Please design the bottom member of a bench gantry's driven axis. Datum: x from the centreline, y from the motor end, z up from the bench.

- Two rails, 15 wide: x ±36, underside z 30, y 72–838, M4 every 60 from y 95. One needs an edge to lie against.
- Bearing blocks on z 30: M5 at x ±36, y 14, 52, 846; 4 mm dowels at y 33, 854.5. They hang to x ±22, z 19. A crash pulls 7.4 kN on an M5.
- Carriage above: x ±58, widening to ±73 from z 54.
- Sensors, 9 wide, on z 30 at x −58.6, y 83.5, 714.5, 782.5; M3, 16 apart.
- Bench: M6 from below, x ±56, y 110, 330, 530, 750; 5 mm dowels at x 0, y 170, 690.
- End cap: M5, x ±56, z 22, y 860.
- Cable tray on x 67.5: M4, z 34, y 145, 430, 715.

200 a year; two other axes need the same section, 500 m altogether.

Almost everything is constant along 860 mm, and 500 m a year carries a die, so this is a 6063-T6 extrusion, sawn, milled and anodised.

The section is 135 mm wide. A 48 mm channel clears the hanging blocks by 2 mm a side. Hollows on both sides save weight under 7 mm decks. An M5 thread 7 mm deep shears over about 96 mm², so 7.4 kN gives 77 MPa, roughly half of what the alloy bears.

As extruded, the seats aren't flat enough for rails. They carry 0.5 mm of stock and are milled, together with a 2 mm shoulder for the master rail. The other seat is cut 0.5 mm wider, so that rail can be set parallel.

The 4 mm side walls stop at z 51, 3 mm under the carriage, and leave the sensors 0.4 mm. The bench threads run 11.5 mm deep in solid feet below the hollows. One dowel gets a round hole, the other a slot, so their spacing isn't critical.

The tray's three M4 holes are in the wall at x 67.5 only. Nothing is mounted on the wall at x −67.5, and a hole repeated there at y 715 would open onto a sensor 0.4 mm behind the wall, where a screw driven through would strike it.

CAD program (FreeCAD, mm):

```python
"""X base."""

import math
import FreeCAD as App
import Part
from FreeCAD import Vector

THIN = 1.21
half, wall, wall_top, floor, channel, seat, deck, shoulder, web, column = 67.5, 4, 51, 4, 24, 30, 7, 2, 2.5, 49.5
side_grooves = [(13, 25, 0.8), (29, 30.6, 0.7)]
body, carriage = 58, 126
home = -68  # the home sensor, from the far limit
rail_x, sensor_z, flag, flag_y = 36, 30, 97, -17
housing = 65.7
foot_screw, foot_y = 5, (14, 52)
bumper_short, bumper_long = 15, 20
rail_half, rail_pitch, rail_screw = 7.5, 60, 4  # size 15 profile rail
rail_gap = 0.5  # between the second rail and its shoulder
END_BLOCK, END_SCREW, END_PIN = 20, 14, 5.5
CRUSH = 0.7  # the fixed bearings beyond their seat: a matched pair may be 0.5 narrow (ISO 492), and is still clamped
CAP_LOW = (56, 22)
FIXING_X, BENCH_FIXING, BASE_PINS = 56, (100, 320), 260  # screws and dowels about the middle of a base
HOLLOW_EDGE = (11.5, 17.5)  # heights between which the hollow of a large base reaches out to its skin
SIDE_PITCH, SIDE_Z = 285, 34
X_STROKE, TRIP = 600, 1  # a limit sensor trips just beyond the stroke, 5 to 6 before the bumper
SENSOR_EARS = 8
X_LENGTH = 860

first = housing - CRUSH + bumper_short + carriage / 2
last = X_LENGTH - END_BLOCK - bumper_long - carriage / 2
limits = [round((first + last) / 2 + flag_y + k * (X_STROKE / 2 + TRIP + flag / 2), 1) for k in (-1, 1)]
sensors = (limits[0], limits[1] + home, limits[1])
rail = (round(housing + 6), X_LENGTH - END_BLOCK - 2)
count = int((rail[1] - rail[0] - 12) // rail_pitch) + 1
rail_holes = [sum(rail) / 2 + (k - (count - 1) / 2) * rail_pitch for k in range(count)]

UP = Vector(0, 0, 1)
DOWN = Vector(0, 0, -1)
PLUS_Y = Vector(0, 1, 0)
MINUS_Y = Vector(0, -1, 0)
BOTH = (-1, 1)
PITCH = {3: 0.5, 5: 0.8}
TAP_DRILL = {3: 2.5, 5: 4.2}
RUN_OUT = 3  # pitches drilled past a blind thread
PRESS, SLIP = -0.02, 0.02  # a dowel's hole in the piece that keeps it, and in the piece that goes on it
PAST = 0.2


def tapped(m, at, into, depth, through=False):
    if through:
        return [Part.makeCylinder(m / 2, depth + PAST, p, into) for p in at]
    tools = []
    for p in at:
        tools.append(Part.makeCylinder(m / 2, depth, p, into))
        tools.append(Part.makeCylinder(TAP_DRILL[m] / 2, depth + RUN_OUT * PITCH[m], p, into))
    return tools


def reamed(d, fit, at, into, depth):
    r = (d + fit) / 2
    tools = []
    for p in at:
        tools.append(Part.makeCylinder(r, depth + PAST, p, into))
        tools.append(Part.makeCone(r + 0.3, r, 0.3, p, into))
    return tools


def outline(corners):
    """A face in XZ, through corners (x, z) or (x, z, radius)."""
    turns = []
    for before, corner, after in zip([corners[-1], *corners], corners, [*corners[1:], corners[0]]):
        p, radius = Vector(corner[0], 0, corner[1]), sum(corner[2:])
        if not radius:
            turns.append((p,))
            continue
        a = (Vector(before[0], 0, before[1]) - p).normalize()
        b = (Vector(after[0], 0, after[1]) - p).normalize()
        angle = a.getAngle(b) / 2
        back, bulge = radius / math.tan(angle), radius / math.sin(angle) - radius
        turns.append((p + a * back, p + (a + b).normalize() * bulge, p + b * back))
    edges = []
    for turn, following in zip(turns, [*turns[1:], turns[0]]):
        if len(turn) == 3:
            edges.append(Part.Arc(*turn).toShape())
        if (turn[-1] - following[0]).Length > 1e-6:
            edges.append(Part.LineSegment(turn[-1], following[0]).toShape())
    return Part.Face(Part.Wire(edges))


def flipped(corners):
    return [(-x, *rest) for x, *rest in reversed(corners)]


def along(corners, length):
    """Extrudes a section (x, z) along y."""
    return outline(corners).extrude(PLUS_Y * length)


def rows(xs, ys, z):
    """A grid of points, row by row."""
    return [Vector(x, y, z) for x in xs for y in ys]


def each_way(values, middle=0):
    return sorted(middle + k * v for v in values for k in BOTH)


def base_side(heel):
    """One side of the section, with the shoulder of its rail at heel."""
    inner = half - wall
    side = [(half, 0)]
    for low, high, deep in side_grooves:
        side += [(half, low), (half - deep, low + deep), (half - deep, high - deep), (half, high)]
    side += [(half, wall_top, 1), (inner, wall_top, 1), (inner, seat, 0.4)]
    side += [(heel, seat), (heel, seat + shoulder), (channel, seat + shoulder, 0.5), (channel, floor, 2)]
    return side


def base_hollow():
    inside, roof, skin = channel + web, seat - deck, half - wall - 0.5
    low, high = HOLLOW_EDGE
    return [(inside, web, 2), (column, web, 2), (column, low, 1), (skin, low, 2),
            (skin, high, 2), (column, high, 1), (column, roof, 2), (inside, roof, 2)]


def base_holes():
    feet = each_way([rail_x])
    middle = X_LENGTH / 2
    holes = tapped(rail_screw, rows(feet, rail_holes, seat), DOWN, deck, True)
    holes += tapped(foot_screw, rows(feet, [*foot_y, X_LENGTH - END_SCREW], seat), DOWN, deck, True)
    holes += reamed(4, PRESS, rows(feet, [sum(foot_y) / 2, X_LENGTH - END_PIN], seat), DOWN, deck)
    ears = [y + k * SENSOR_EARS for y in sensors for k in BOTH]
    sensor_x = -round(body + THIN / 2, 1)
    holes += tapped(3, rows([sensor_x], ears, sensor_z), DOWN, 5)
    # the bench's screws come from below, so the robot is bolted down closed
    holes += tapped(6, rows(each_way([FIXING_X]), each_way(BENCH_FIXING, middle), 0), UP, HOLLOW_EDGE[0], True)
    holes += tapped(5, rows(each_way([CAP_LOW[0]]), [X_LENGTH], CAP_LOW[1]), MINUS_Y, 9)
    # in the tray's wall only: behind the other one are the sensors
    holes += tapped(4, [Vector(half, middle + n * SIDE_PITCH, SIDE_Z) for n in (-1, 0, 1)], Vector(-1, 0, 0), wall, True)
    holes += reamed(5, SLIP, [Vector(0, middle - BASE_PINS, 0)], UP, floor)
    return holes


def pin_slot():
    """In the floor of the X base, for the second dowel of the bench"""
    r, y = (5 + SLIP) / 2, X_LENGTH / 2 + BASE_PINS
    low, high = y - 4 + r, y + 4 - r
    edges = [Part.LineSegment(Vector(r, low, 0), Vector(r, high, 0)).toShape(),
             Part.Arc(Vector(r, high, 0), Vector(0, y + 4, 0), Vector(-r, high, 0)).toShape(),
             Part.LineSegment(Vector(-r, high, 0), Vector(-r, low, 0)).toShape(),
             Part.Arc(Vector(-r, low, 0), Vector(0, y - 4, 0), Vector(r, low, 0)).toShape()]
    return Part.Face(Part.Wire(edges)).extrude(UP * floor)


# the master rail lies against its shoulder, the other is set to it
heel = rail_x - rail_half
section = base_side(heel) + flipped(base_side(heel - rail_gap))
part = along(section, X_LENGTH)
for hollow in (base_hollow(), flipped(base_hollow())):
    part = part.cut(along(hollow, X_LENGTH))
for start, end in ((0, rail[0]), (rail[1], X_LENGTH)):
    part = part.cut(Part.makeBox(2 * rail_x, end - start, wall_top - seat, Vector(-rail_x, start, seat)))
part = part.removeSplitter()
part = part.cut(pin_slot())
part = part.cut(base_holes())

result = part.removeSplitter()
Part.show(result)
```
